A double-inlet fan in a kitchen hood needs a guard over each inlet. One guard also carries the motor; the same part must serve both sides.

- Casing: three bosses on an 82 mm radius, 120 degrees apart, for 3.5 mm tapping screws. Their faces stand 6 mm outside the casing wall, whose rounded inlet narrows to 136 mm across.
- Motor: 3 kg, shaft horizontal, centre of mass about 43 mm inside the guard. The fan wheel on its shaft adds about 0.3 kg at 80 mm. Three M4 threads on a 28.5 mm radius, in line with the casing bosses.
- Mounts: rubber bushes from both sides, 16 mm flange, 10 mm neck, on 12 mm steel sleeves. Each flange is 3 mm when squeezed.
- Torque: up to 1.3 N·m.
- A 6 mm motor cable leaves at 33.5 mm radius, 45 degrees from one mount.
- A 12 mm finger probe must not pass; air should.
- Flame-retardant; warm, greasy air.
- Two per hood, 60,000 a year.

The guard has to be open to air and yet hold a 3 kg motor out on one side, so stiffness goes into depth. It is moulded in flame-retardant nylon with 30 % glass, with bars only 2 mm wide but 10 mm deep.

Seven rings at 10 mm pitch leave 8 mm gaps. The probe stops, and the 6 mm cable still passes between two rings. Twelve spokes tie the rings together.

The weight of motor and wheel makes about 1.5 N·m at the guard. Pairs of 3 mm arms run straight from each motor mount to its fixing ear, so this load does not travel through the thin rings. In the mounts a 6 mm web lies between the bushes: 12 mm of sleeve less two 3 mm flanges. The outer bush sits in an 18 mm pocket. Bars taper by 1 degree a side for release from the mould.

CAD program (CadQuery, mm):

```python
"""Inlet grid. Guards an inlet; the left one also carries the motor."""

from math import cos, pi, radians, sin, tan
import cadquery as cq

DRAFT, LEAST_DRAFT = 1, 0.6  # degrees
CLEAR = 3.8
GLASS_T = 6
BUSH_D = 16
BUSH_NECK = 10
GRID_H = 10
GRID_EAR_R = 82
GRID_EAR_T = 4.5
GRID_PITCH = 10
GRID_BAR = 2
MOTOR_SCREW_R = 28.5
MOTOR_PAD = GLASS_T
LEAN, SLIGHT = tan(radians(DRAFT)), tan(radians(LEAST_DRAFT))


def around(radius, count=3):
    return [(radius * cos(a), radius * sin(a)) for a in (pi / 2 + 2 * pi * k / count for k in range(count))]


def both_ways(points):
    """A symmetric line from its right half."""
    return [(-x, y) for x, y in reversed(points)] + points


def boss(d, height):
    return cq.Solid.makeCone(d / 2 + height * LEAN, d / 2, height)


def cored(d, depth):
    """A moulded hole on z = 0, drafted about its mean diameter."""
    return cq.Solid.makeCone((d - depth * SLIGHT) / 2, (d + depth * SLIGHT) / 2, depth)


def tub(length, width, height, corner):
    """A drafted block on z = 0, of the given size at its foot."""
    outline = cq.Sketch().rect(length, width).vertices().fillet(corner)
    return cq.Workplane("XY").placeSketch(outline).extrude(height, taper=DRAFT)


def placed(points, shape):
    """Copies of a shape at the points of a workplane."""
    return points.eachpoint(lambda loc: shape.moved(loc))


rings = [MOTOR_SCREW_R + GRID_PITCH * k for k in range(-2, 5)]
bar = both_ways([(GRID_BAR / 2, 0), (GRID_BAR / 2 - GRID_H * LEAN, GRID_H)])

grid = cq.Workplane("XZ")
for r in rings:
    grid = grid.polyline([(r + x, z) for x, z in bar]).close()
grid = grid.revolve(360, (0, 0, 0), (0, 1, 0))

for k in range(12):
    start = 0 if k % 4 == 0 else rings[1]
    spoke = cq.Workplane("XZ").workplane(offset=start).polyline(bar).close().extrude(rings[-1] - start)
    grid = grid.union(spoke.rotate((0, 0, 0), (0, 0, 1), 30 * k))

ear = tub(21, 18, GRID_EAR_T, 3).val()
grid = grid.union(placed(cq.Workplane("XY").polarArray(GRID_EAR_R - 3.5, 90, 360, 3), ear))

# double arms from the motor's mounts to the ears
for y in (-6.5, 6.5):
    arm = tub(GRID_EAR_R + 3 - MOTOR_SCREW_R, 3, GRID_H, 1).translate((0, y, 0)).val()
    arms = placed(cq.Workplane("XY").polarArray((MOTOR_SCREW_R + GRID_EAR_R + 3) / 2, 90, 360, 3), arm)
    grid = grid.union(arms)

ear_points = cq.Workplane("XY").pushPoints(around(GRID_EAR_R))
motor_points = cq.Workplane("XY").pushPoints(around(MOTOR_SCREW_R))
pad_points = cq.Workplane("XY", origin=(0, 0, MOTOR_PAD)).pushPoints(around(MOTOR_SCREW_R))

result = (
    grid.cut(placed(ear_points, cored(CLEAR, GRID_EAR_T)))
    .union(placed(motor_points, boss(BUSH_D + 6, GRID_H)))
    .cut(placed(pad_points, cored(BUSH_D + 2, GRID_H - MOTOR_PAD)))
    .cut(placed(motor_points, cored(BUSH_NECK + 0.2, MOTOR_PAD)))
)
```
